A pen plotter's arm reaches out over the paper from a moving carriage and is the track for the pen head. With distances taken from the carriage's centre towards the tip, it lies on a flat plate that ends at 34.5 mm and has holes for M5 screws at -24 and 28 mm; a belt pulley with 13 mm flanges turns at -52.5 mm and an idler with 15 mm flanges at 324 mm, the idler's bracket being held under the arm by M3 nuts between 300 and 312 mm. Four 15 mm rollers with 5 mm flat rims and 45° flanks run above and below, their axles 15.45 mm from the arm's centre line, and a 6 mm wide belt passes along both sides, its inner face as near as 4.3 mm to that line. The head weighs 3.3 N and travels out to 274 mm, a hand may press with 50 N at the tip, and 2,000 are made a year.

Rollers, belt and nuts all want a groove along the arm. A 20 x 20 mm V-slot profile has one on all four: rollers in the top and bottom, belt in the sides, nuts in the underside. It is 6063-T6, sawn to length and anodised, with no other machining.

The slot floors lie 3.9 mm from the centre line, so the belt passes 0.4 mm clear of them. At 345 mm the arm runs from -30 to 315 mm, 1.5 mm short of the idler's flanges.

Stiffness settles the section, with I = 6,900 mm⁴. The head at full reach hangs 240 mm past the plate and bends the arm 3.3 x 240³ / (3 x 69,000 x 6,900) = 0.03 mm. A hand at the tip makes 50 x 280 = 14 N m, which is 20 N/mm² and 0.8 mm of deflection. That is far below yield for this alloy, so the arm springs back.

CAD program (CadQuery, mm):

```python
"""Arm. z runs along it toward the tip, from its rear end at z = 0, 30 mm behind the carriage's centre; y is up."""

import cadquery as cq

CELL = 20
HALF = CELL / 2
SLOT_MOUTH, SLOT_THROAT, SLOT_WIDE, SLOT_FLOOR = 9, 6.2, 11, 6
SLOT_LIP, SLOT_DEPTH = 1.8, 6.1
CORE_D, PROFILE_R = 4.2, 0.8
ARM_L = 345


def mirrored(half):
    """A closed outline from its right half."""
    return [*half, *[(-x, y) for x, y in reversed(half)]]


throat, wide, floor = SLOT_THROAT / 2, SLOT_WIDE / 2, HALF - SLOT_DEPTH
slot = (
    cq.Workplane("XY")
    .polyline(mirrored([(SLOT_FLOOR / 2, floor), (wide, floor + wide - SLOT_FLOOR / 2), (wide, HALF - SLOT_LIP),
                        (throat, HALF - SLOT_LIP), (throat, HALF - SLOT_MOUTH / 2 + throat), (SLOT_MOUTH / 2, HALF)]))
    .close()
    .extrude(ARM_L)
)

arm = (
    cq.Workplane("XY")
    .rect(CELL, CELL)
    .extrude(ARM_L)
    .edges("|Z")
    .fillet(PROFILE_R)
    .faces(">Z")
    .workplane(origin=(0, 0, ARM_L))
    .hole(CORE_D)
)
for turn in (0, 90, 180, 270):
    arm = arm.cut(slot.rotate((0, 0, 0), (0, 0, 1), turn))

result = arm
```
